A swinging arm must be stopped from both sides by one fixed obstacle, 84 mm from its axis. The obstacle stands on a sheet 5 thick with an 8.5 mm hole, reachable from behind. The arm, 9 thick, sweeps past between 28 and 37 in front of the sheet. A bought urethane sleeve, 16 across, 8 in the bore and 15 long, takes the blow and has to stay in place without glue, yet be easy to change. The drive can press the arm against it with 15 N m, which is about 190 N, and a run at full speed adds a shock. The place is dry; one goes into each of 50 machines a year.

The sleeve has to cover the arm's path from 28 to 37, so its seat runs from 24 to 39. Below it the post is 12 across, and the shoulder at 24 keeps the sleeve from sliding down. Above it a barb of 9.2 on the 8 mm core lets the sleeve snap on and holds it.

Apart from its spanner flats it is round, so it is turned, in steel C45 with nickel plating. An M8 screw, 16 long, comes through the sheet into a thread 13 deep. Two flats, 10 apart, hold the post while the screw is tightened.

With 190 N at 32.5 from the sheet, the foot bears 6.2 N m. Around the thread its section modulus is 136 mm³, so the stress is 45 MPa. At the sleeve's shoulder, 190 × 8.5 / 50 gives 32 MPa. Both leave room for the shock, which a test still has to show. The foot only stands on the sheet, though, and the screw has to hold it down: on a ring 12 across with the 8.5 hole in it, 6.2 N m asks for a pull of 2.7 kN. Tightened to 20 N m, an M8 screw gives about 12 kN. The foot's edge then begins to lift at some 830 N, so the test has to look for a loosened foot too.

The model, in CadQuery:

```python
"""Stop post."""

import cadquery as cq

PITCH = {3: 0.5, 4: 0.7, 5: 0.8, 6: 1, 8: 1.25}
LEAD_IN = 0.5


class MAST:
    t = 5


class POST:
    d, l = 12, 24
    barb = (9.2, 1.5)
    core, screw, screw_l = 8, 8, 16
    flats = (10, 6)


class SLEEVE:  # of urethane: it lies in the plane of the arm, and ends the swing both ways
    l = 15


def flats(body, af, z0, z1):
    """Cuts two spanner flats, which look along y."""
    sides = (
        cq.Workplane("XY", origin=(0, 0, z0))
        .pushPoints([(0, -af * 3 / 4), (0, af * 3 / 4)])
        .rect(2 * af, af / 2)
        .extrude(z1 - z0)
    )
    return body.cut(sides)


def post_profile():
    """From the tip to the foot; the sleeve snaps over the barb."""
    p, neck = POST, POST.l + SLEEVE.l
    return [
        (p.core / 2 - LEAD_IN, neck + p.barb[1]),
        (p.barb[0] / 2, neck + 0.4),
        (p.barb[0] / 2, neck),
        (p.core / 2, neck),
        (p.core / 2, p.l),
        (p.d / 2, p.l),
        (p.d / 2, 0),
    ]


def post_thread(body):
    depth = POST.screw_l - MAST.t + 2
    pitch = PITCH[POST.screw]
    body = body.faces("<Z").workplane(origin=(0, 0, 0)).hole(POST.screw, depth)
    return body.faces("<Z").workplane(origin=(0, 0, 0)).hole(POST.screw - pitch, depth + 3 * pitch)


p, profile = POST, post_profile()
part = (
    cq.Workplane("XZ")
    .polyline([(0, profile[0][1]), *profile, (0, 0)])
    .close()
    .revolve(360, (0, 0, 0), (0, 1, 0))
)
part = flats(part, p.flats[0], p.l - p.flats[1], p.l)
part = post_thread(part)

result = part
```
